Six condensers draw their cooling water from one manifold and return it to another. Design the manifold's body; both are the same.

Datum is the middle of its axis, which runs level, 13 mm behind the face of a steel rail. The second manifold lies parallel, 25 mm above or below. Six hose nipples, 9 mm in diameter, pass right through the body, square to the rail. They sit at 60.75, 182.25 and 303.75 mm on both sides of the datum and are joined to it for good. One end gets a plug and the other a hose inlet, both made to suit your bore and reaching up to 8 mm inside. Overall length may be up to 700 mm.

Flow is 3 l/min at 1 bar, with a leak test at 3 bar. All six places must get much the same flow. The rack stands among solvent vapour and splashes. Make 600 a year.

Equal flow needs a body with little pressure drop along it. Each nipple crosses the bore and blocks much of it, so I size the gap that is left. A 20 x 1.5 mm tube has a 17 mm bore and keeps about 80 mm² free beside a 9 mm nipple. At 3 l/min the water passes there at 0.6 m/s, a dynamic pressure of only 0.2 kPa.

Twenty millimetres outside also leaves 3 mm to the rail and 5 mm to the other manifold.

The tube is stainless 304, sawn to 660 mm. That puts the end 26 mm beyond the last nipple's axis, so plug and inlet stay clear of it. Six cross holes of 9.1 mm go through both walls. They hold each nipple square at two places and leave 0.05 mm all round for brazing filler.

CAD program (OpenSCAD, mm):

```openscad
// Water pipe.

$fn = 96;

PITCH = 121.5;
PLACES = [for (i = [0:5]) (i - 2.5) * PITCH];
PIPE_D = 20;
PIPE_WALL = 1.5;
PIPE_L = 660;
BRAZE_GAP = 0.1;
NIPPLE_D = 9;

module holes(d, places) {
    for (x = places)
        translate([x, 0])
            circle(d = d);
}

difference() {
    rotate([90, 0, 90])
        linear_extrude(height = PIPE_L, center = true)
            difference() {
                circle(d = PIPE_D);
                circle(r = PIPE_D / 2 - PIPE_WALL);
            }
    rotate([90, 0, 0])
        linear_extrude(height = 2 * PIPE_D, center = true)
            holes(NIPPLE_D + BRAZE_GAP, PLACES);
}
```
